Cooling water in a sputter cathode must run fast along a hot copper face and not idle between the magnets behind it. This part takes up that idle room. The shop needs 200 a year.

Datum: the front of the yoke's land, with distances forward.
- The copper face is at 19.9 mm. Leave a passage of about 3 mm along it.
- The room is ring-shaped, between a centre magnet 16 mm across and a ring magnet of 32 mm bore. Both end at 19 mm.
- Water comes through the yoke at two opposite 4.5 mm holes, 12 mm from the axis, one in and one out.
- Two M3 x 25 socket screws, 12 mm from the axis and at 90° to the water, hold this part and the 6 mm yoke to a plate behind, tapped 6 mm deep.
- It must not disturb the magnets' field or corrode, in water at up to 4 bar.

A non-magnetic piece that lives in water and does not scratch magnet coats can be plastic. PEEK keeps its size in warm water and turns cleanly, so the ring is turned, then milled and drilled.

At 17 mm long it leaves 2.9 mm to the copper. The flow, taken as 3 l/min, splits two ways, 25 cm³/s each. Between the magnets the passage is 8 × 2.9 mm, so the water runs at up to 1.1 m/s, less what slips over the magnet ends.

The outside is 31.6 mm and the bore 16.4 mm, 0.2 mm clear of each magnet. The 4.5 mm water holes continue those in the yoke and leave walls of 1.55 mm.

Screw heads sit in 6 mm pockets, 3.2 mm deep, so they stay out of the passage. The screws then reach 25 − 13.8 − 6 = 5.2 mm into the plate.

CAD program (FreeCAD, mm):

```python
"""Water guide. Fills the room between the magnets, so that the water runs fast along the copper face and sweeps air out.

The front face, toward the copper, is at z = 0; z runs back to the yoke's land at z = 17.
"""

import FreeCAD as App
import Part
from FreeCAD import Vector

M3_CLEAR = 3.4
M3_SINK = 6
M3_SINK_DEPTH = 3.2
LAND_D = 31.6
POLE_SEAT = 16.4
CHANNEL_R = 12
WATER_D = 4.5
GUIDE_H = 17


def disc(d, z0, z1, x=0, y=0):
    return Part.makeCylinder(d / 2, abs(z1 - z0), Vector(x, y, min(z0, z1)))


def make_ring(outer, inner, length):
    return disc(outer, 0, length).cut(disc(inner, 0, length))


p = make_ring(LAND_D, POLE_SEAT, GUIDE_H)
for x in (CHANNEL_R, -CHANNEL_R):
    p = p.cut(disc(WATER_D, 0, GUIDE_H, x=x))
for y in (CHANNEL_R, -CHANNEL_R):
    p = p.cut(disc(M3_CLEAR, 0, GUIDE_H, y=y))
    p = p.cut(disc(M3_SINK, 0, M3_SINK_DEPTH, y=y))

result = p.removeSplitter()
Part.show(result)
```
